This part holds a drone's removable wing to its body when the two are pushed together by hand. It stands on the wing's end rib, 6 mm plywood with a 5.2 mm hole and room for a washer and an M5 nut behind. From that rib's face toward the body there is a 2 mm gap, then a 6 mm rib with an 8.2 mm hole, then a sprung slider in a slot from 8 to 12.3 mm, then the slot's back wall, 2.3 mm thick with a 9 mm hole, and free room behind it. The slider has a 9 mm hole, and its spring holds that hole 1.8 mm above the part's axis; pressing a button lowers it 2 mm. Seal and stops push the wing off with about 20 N. Make 400 a year, for wet grass and many cycles.

The slider's lower edge rests 2.7 mm below the axis, so the nose has to start smaller than that and push the edge down as it enters. I give it a 3 mm tip and a cone of about 25° a side up to 8 mm, which lets a plain push open the catch.

Behind the cone a 5 mm groove runs from 7.5 to 12.4 mm, longer than the slider's slot, so the catch drops in wherever it floats. The head then overlaps the slider's edge by 1.3 mm, ample for 20 N.

An 8 mm body guides the stud in the rib's hole. A 14 mm collar, 1.5 mm thick, spreads the nut's clamping on the plywood and fits within the gap. The tail is M5.

All of it is round, so it is turned in two chuckings. Stainless steel 304, passivated, resists wear from the slider and needs no coating that could rub off.

The model, in FreeCAD:

```python
"""Latch stud."""

import FreeCAD as App
import Part
from FreeCAD import Vector

PIN_D = 8
PIN_TAIL = [(0, -13), (2, -13), (2.5, -12.5), (2.5, 0), (7, 0), (7, 1.5), (PIN_D / 2, 1.5)]
LATCH_STUD = [*PIN_TAIL, (PIN_D / 2, 7.5), (2.5, 7.5), (2.5, 12.4), (PIN_D / 2, 12.4), (PIN_D / 2, 13.6), (1.5, 19), (0, 19)]


def turned(profile):
    """A solid of revolution about z through (radius, z) points."""
    points = [Vector(r, 0, z) for r, z in profile]
    face = Part.Face(Part.makePolygon(points + points[:1]))
    return face.revolve(Vector(0, 0, 0), Vector(0, 0, 1), 360)


stud = turned(LATCH_STUD)

result = stud
Part.show(result)
```
